A 75 mm suction cup needs its load-carrying, folding body, 10,000 a year, for -0.7 bar, a 173 N pull, 16 mm of stroke, 10° of tilt and 10 to 45 °C. Heights run from the end of its neck toward the workpiece. An aluminium collar is embedded in the neck: a 21 mm hub from 0.6 mm up, under a disc 35 mm across from 4.4 to 6.0 mm with six 3 mm holes on a 29 mm circle. A connector flange, 30 mm across, seats on the hub at 0.6 mm and must be sealed against the neck; its hollow spigot, 16 mm across, ends at 6.6 mm. A soft lip is cast on afterwards, with a 34 mm throat at 22 mm and a working cone that rises outward at 23° to a rim 75 mm across at 32 mm; it gives 6 mm of the stroke by flattening and must not be dragged inward. Soft bags must neither touch metal nor block the port.

One piece must be spring, hinge and stop, so I cast it in polyurethane of 70 Shore A round the primed collar, which it also grips through the six holes.

The lip gives 6 mm of stroke, so the fold must give 10; throat and floor stand 10.7 mm apart just outside the pads. Cones 2.3 to 2.4 mm thick bend, and a bead 64.6 mm across is the hoop against buckling inward.

Behind the lip the wall flares to 68 mm to hold it spread, leaving 1.2 mm for the soft skin. Eight bumps keep the flare from clinging to the fold.

Four pads at 9.5 mm support a bag 2.9 mm above the spigot, and channels 5 mm wide between them pass air.

In the neck's end, a ridge on a 25 mm circle is squeezed 0.6 mm by the flange, or 14%.

The mould parts at the bead and has a split ring for the waist; the core leaves by stretching the throat by half.

The model, in CadQuery:

```python
"""Bellows. Origin: the end of the neck."""

from math import cos, radians, sin, sqrt, tan
import cadquery as cq

FLANGE_D = 30
EDGE = 0.3
COLLAR_D, COLLAR_T, COLLAR_R = 35, 1.6, 0.5  # it backs the pads too
HUB_D, HUB_L, HUB_LEAD = 21, 5.4, 0.3
KEY_HOLES, KEY_HOLE_D, KEY_CIRCLE = 6, 3, 29
LIP_D, CUP_H, LIP_SLOPE = 75, 32, 23
RIM_T, RIM_R, RIM_BACK_R, CREST_R = 2.6, 1.3, 0.4, 2
RIM_W = 1.8  # the flat behind the rim
THROAT_D, THROAT_Z, THROAT_R = 34, 22, 3.5
WAIST_R = 1.8
BOND_Z = 20
SCARF = 14  # from the axis: in the throat the soft grade runs out at this slant, so its edge is no notch
SKIN = 1.2  # of soft polyurethane over throat and flare
FLARE_D, FLARE_R = 68, 0.6  # the bond comes out here, where the lip hardly bends
BUMPS, BUMP_CIRCLE, BUMP_R, BUMP_H = 8, 58, 1.8, 0.9  # keep the flare from clinging to the folded bellows
BEAD_D, BEAD_Z, BEAD_T = 64.6, 11, 3.6
BEAD_TOP_R, BEAD_BOTTOM_R = 1.6, 1
CREASE_D, CREASE_R = 61, 0.6
UPPER_SLOPE, LOWER_SLOPE = 31, 25
FOLD_D, FOLD_R = 53, 2
WALL = 2.4
NECK_D, NECK_EDGE_R, NECK_DRAFT = 42.5, 0.5, 1
NECK_BLEND_R, MOAT_R = 3, 1
PADS, PAD_OUTER_D, PAD_INNER_D, PAD_Z, PAD_EDGE_R = 4, 32, 21.2, 9.5, 0.2
CHANNEL_W, CHANNEL_DEPTH, CHANNEL_R = 5, 1.5, 0.4
LEDGE_D, LEDGE_Z = 19.2, 7.5
RING_AT, RING_ANGLE = 21.6, 134  # a raised oval on the chamber's floor
RING_L, RING_W, RING_LINE, RING_H = 5, 3.8, 0.5, 0.2
RECESS_D, RECESS_DEPTH = FLANGE_D + 0.6, 1.4  # takes the connector's flange, and leaves the ridge room to bulge
SEAL_D, SEAL_W, SEAL_SQUEEZE = 25, 1.8, 0.6  # the ridge ends flush with the neck, and the hub stands back by the squeeze
BED_Z = SEAL_SQUEEZE + HUB_L  # the collar's top, above the end of the neck


def meet(a, slope_a, b, slope_b):
    """Where the lines through a and b meet, each at its slope in degrees."""
    m, n = tan(radians(slope_a)), tan(radians(slope_b))
    r = (b[1] - a[1] + m * a[0] - n * b[0]) / (m - n)
    return r, a[1] + m * (r - a[0])


def along(point, slope, r):
    """The place at radius r on the line through point."""
    return r, point[1] + (r - point[0]) * tan(radians(slope))


def beside(point, slope, distance):
    """The place at that distance above the line through point, square to it."""
    return point[0] - distance * sin(radians(slope)), point[1] + distance * cos(radians(slope))


THROAT_CENTRE = (THROAT_D / 2 + THROAT_R, THROAT_Z)
LIP_FACE = beside(THROAT_CENTRE, LIP_SLOPE, THROAT_R)
LIP_BACK = (LIP_D / 2 - RIM_W, CUP_H - RIM_T)
CHAMBER_ROOF = beside(THROAT_CENTRE, -UPPER_SLOPE, -THROAT_R)
FOLD_CENTRE = along(beside(CHAMBER_ROOF, -UPPER_SLOPE, -FOLD_R), -UPPER_SLOPE, FOLD_D / 2 - FOLD_R)
CHAMBER_FLOOR = beside(FOLD_CENTRE, LOWER_SLOPE, -FOLD_R)
UPPER_CREASE = (CREASE_D / 2, BEAD_Z + BEAD_T)
BOND_FOOT = (THROAT_CENTRE[0] - sqrt(THROAT_R**2 - (THROAT_Z - BOND_Z) ** 2), BOND_Z)
FLARE_FACE = beside(LIP_FACE, LIP_SLOPE, -SKIN)
FLARE_EDGE = along(LIP_BACK, LIP_SLOPE, FLARE_D / 2)
BUMP_CENTRE = beside(along(LIP_BACK, LIP_SLOPE, BUMP_CIRCLE / 2), LIP_SLOPE, BUMP_R - BUMP_H)
LOWER_CREASE = meet(beside(CHAMBER_FLOOR, LOWER_SLOPE, -WALL), LOWER_SLOPE, (0, BEAD_Z), 0)


def section(corners):
    """The sketch of a half section, through corners (r, z, fillet radius)."""
    outline = cq.Wire.makePolygon([cq.Vector(r, z, 0) for r, z, _ in corners], close=True)
    sketch = cq.Sketch().face(outline)
    for r, z, radius in corners:
        if radius:
            sketch = sketch.vertices(cq.selectors.NearestToPointSelector((r, z, 0))).fillet(radius).reset()
    return sketch


def collar_corners():
    """The collar's outside from the end of the hub to the top."""
    return [
        (HUB_D / 2 - HUB_LEAD, 0, 0),
        (HUB_D / 2, HUB_LEAD, 0),
        (HUB_D / 2, HUB_L - COLLAR_T, COLLAR_R),
        (COLLAR_D / 2, HUB_L - COLLAR_T, COLLAR_R),
        (COLLAR_D / 2, HUB_L, COLLAR_R),
    ]


def cup_section():
    """Lip and bellows as one wall."""
    return section([
        # Across the end of the neck: the recess, with the sealing ridge in it.
        (HUB_D / 2, RECESS_DEPTH, 0),
        (SEAL_D / 2 - SEAL_W / 2, RECESS_DEPTH, EDGE),
        (SEAL_D / 2 - SEAL_W / 6, 0, EDGE),
        (SEAL_D / 2 + SEAL_W / 6, 0, EDGE),
        (SEAL_D / 2 + SEAL_W / 2, RECESS_DEPTH, EDGE),
        (RECESS_D / 2, RECESS_DEPTH, EDGE),
        (RECESS_D / 2 + RECESS_DEPTH / 2, 0, EDGE),
        # Up the outside: neck, lower cone, bead, upper cone, waist, back of the lip, rim.
        (NECK_D / 2, 0, NECK_EDGE_R),
        (*meet(LOWER_CREASE, LOWER_SLOPE, (NECK_D / 2, 0), 90 - NECK_DRAFT), NECK_BLEND_R),
        (*LOWER_CREASE, CREASE_R),
        (BEAD_D / 2, BEAD_Z, BEAD_BOTTOM_R),
        (BEAD_D / 2, BEAD_Z + BEAD_T, BEAD_TOP_R),
        (*UPPER_CREASE, CREASE_R),
        (*meet(UPPER_CREASE, -UPPER_SLOPE, LIP_BACK, LIP_SLOPE), WAIST_R),
        (*LIP_BACK, CREST_R),
        (LIP_D / 2, CUP_H - RIM_T, RIM_BACK_R),
        (LIP_D / 2, CUP_H, RIM_R),
        # Down the inside: sealing face, throat, fold, floor, pads.
        (*meet(LIP_FACE, LIP_SLOPE, (0, CUP_H), 0), CREST_R),
        (*meet(LIP_FACE, LIP_SLOPE, CHAMBER_ROOF, -UPPER_SLOPE), THROAT_R),
        (*meet(CHAMBER_ROOF, -UPPER_SLOPE, CHAMBER_FLOOR, LOWER_SLOPE), FOLD_R),
        (*along(CHAMBER_FLOOR, LOWER_SLOPE, PAD_OUTER_D / 2), MOAT_R),
        (PAD_OUTER_D / 2, PAD_Z, PAD_EDGE_R),
        (PAD_INNER_D / 2, PAD_Z, PAD_EDGE_R),
        # Through the neck: the ledge that covers the collar, and the collar's bed.
        (PAD_INNER_D / 2, LEDGE_Z, EDGE),
        (LEDGE_D / 2, LEDGE_Z, PAD_EDGE_R),
        (LEDGE_D / 2, BED_Z, 0),
        *[(r, z + SEAL_SQUEEZE, radius) for r, z, radius in reversed(collar_corners()[2:])],
    ])


def soft_section():
    """All that lies on the lip's side of the bond."""
    start, edge_slope = along(BOND_FOOT, 90 - SCARF, THROAT_D / 2), 90 + LIP_SLOPE
    return section([
        (0, start[1], 0),
        (*start, 0),
        (*meet(BOND_FOOT, 90 - SCARF, FLARE_FACE, LIP_SLOPE), THROAT_R - SKIN),
        (*meet(FLARE_FACE, LIP_SLOPE, FLARE_EDGE, edge_slope), FLARE_R),
        (*meet((0, THROAT_Z), 0, FLARE_EDGE, edge_slope), 0),
        (LIP_D, THROAT_Z, 0),
        (LIP_D, 2 * CUP_H, 0),
        (0, 2 * CUP_H, 0),
    ])


cup = cq.Workplane("XZ").placeSketch(cup_section()).revolve(360, (0, 0, 0), (0, 1, 0))
soft = cq.Workplane("XZ").placeSketch(soft_section()).revolve(360, (0, 0, 0), (0, 1, 0))
bellows = cup.cut(soft)

# Keys through the collar's holes.
keys = (
    cq.Workplane("XY", origin=(0, 0, BED_Z))
    .polarArray(KEY_CIRCLE / 2, 0, 360, KEY_HOLES)
    .circle(KEY_HOLE_D / 2)
    .extrude(-COLLAR_T)
)
bellows = bellows.union(keys)

# Bumps on the back of the flare.
bump = (
    cq.Workplane("XY")
    .sphere(BUMP_R, angle1=-90, angle2=0)
    .rotate((0, 0, 0), (0, 1, 0), -LIP_SLOPE)
    .translate((BUMP_CENTRE[0], 0, BUMP_CENTRE[1]))
)
for k in range(BUMPS):
    bellows = bellows.union(bump.rotate((0, 0, 0), (0, 0, 1), k * 360 / BUMPS))

# Channels between the pads.
channel = (
    cq.Workplane("XY")
    .box(PAD_OUTER_D / 2 + MOAT_R, CHANNEL_W, 2 * CHANNEL_DEPTH, centered=(False, True, True))
    .edges("|X")
    .fillet(CHANNEL_R)
    .translate((0, 0, PAD_Z))
)
for k in range(PADS):
    bellows = bellows.cut(channel.rotate((0, 0, 0), (0, 0, 1), (k + 0.5) * 360 / PADS))

# Ring on the chamber's floor.
ring_r, ring_z = along(CHAMBER_FLOOR, LOWER_SLOPE, RING_AT)
ring = (
    cq.Workplane("XY", origin=(0, 0, RING_H))
    .ellipse(RING_L / 2, RING_W / 2)
    .ellipse(RING_L / 2 - RING_LINE, RING_W / 2 - RING_LINE)
    .extrude(-WALL / 2)
    .rotate((0, 0, 0), (0, 1, 0), -LOWER_SLOPE)
    .translate((ring_r, 0, ring_z))
    .rotate((0, 0, 0), (0, 0, 1), RING_ANGLE)
)
bellows = bellows.union(ring)

result = bellows
```
